- Side plate at the top of a boat's welded aluminium mast. It ties two legs to the head plate and holds the sideways-looking gear.
- Datum: the aft leg's centre at the head plate's underside.
- The legs are 40 mm square. The fore one is 161 mm ahead, and both run forward 6 degrees from plumb as they go down.
- The head plate is 5 mm thick, with its edge flush with the legs' outer faces.
- Two cameras, 30 mm across, sit 46 and 123 mm ahead and 40 mm down. A 24 mm side light sits 85 mm ahead and 28 mm down. Each has an M16 x 1.5 stud, 12 mm long, and looks square out.
- Load: half of a 200 N sideways shove at the mast head.
- Salt spray; 20 a year, port and starboard.

Cameras and light need a flat, upright face between the legs, and the corner between legs and head plate needs stiffening. One plate on the legs' outer faces does both. It stiffens the corner fore and aft; the sideways shove meets it flat, where it adds little. The four legs carry that alone: 50 N on each, 0.82 m above its foot, is 41 N m, or about 12 MPa in 40 x 2 mm tube.

It is laser-cut from 4 mm aluminium 5052-H32, welded in and coated with the mast. The top edge stands 12 mm above the datum and so covers the head plate's edge. A tab 44 mm wide runs 125 mm down the aft leg for a long weld; on the fore leg the plate ends about 70 mm down. The lower edge is cut away between them, which saves weight where nothing is mounted.

The three holes are tapped M16 x 1.5. In 4 mm that is under three turns, so each unit also gets a lock nut behind, and the 12 mm studs are long enough for it. Being flat, the same plate serves either side as it is.

The side light takes the foremost hole, 123 mm ahead, and the fore camera the one 85 mm ahead, which swaps the brief's places for the two. The light must show from right ahead to 22.5 degrees abaft the beam, but it stands only 12 mm proud. In the brief's order the camera ahead of it, 14 mm proud, would hide the lower 15 mm of its 24 mm from ahead. In the foremost hole nothing on the plate stands ahead of it. The camera now behind it begins 11 mm aft of its rim, where light sent 22.5 degrees abaft the beam is already 27 mm out and clears it. The designer of the mast head's gear is asked to move the light and its lead 38 mm ahead and 12 mm down, and the camera the other way. The holes are alike, so the swap costs the plate nothing.

The part in CadQuery (millimetres):

```python
"""Head cheek, drawn from the boat's own zero: x runs forward from the transom, y up from the foot of the skeg, z through the sheet.

The brief's datum, the aft leg's centre at the head plate's underside, lies at x 1401, y 1700.
"""

import cadquery as cq

GLAND_D = 16  # M16 x 1.5, the thread of the cameras and the light
WEB_T = 4  # thickness of the sheet
CHEEK = [(1378, 1712), (1378, 1660), (1392, 1575), (1436, 1575), (1478, 1622), (1590, 1632), (1590, 1712)]
SIDE_CAMERAS, SIDE_LIGHT = [(1447, 1660), (1486, 1672)], (1524, 1660)  # the light is foremost, so that no camera hides it from ahead

plate = (
    cq.Workplane("XY")
    .polyline(CHEEK)
    .close()
    .extrude(WEB_T)
    .edges("|Z")
    .fillet(6)
    .faces(">Z")
    .workplane(origin=(0, 0, 0))
    .pushPoints([*SIDE_CAMERAS, SIDE_LIGHT])
    .hole(GLAND_D)
)

result = plate
```
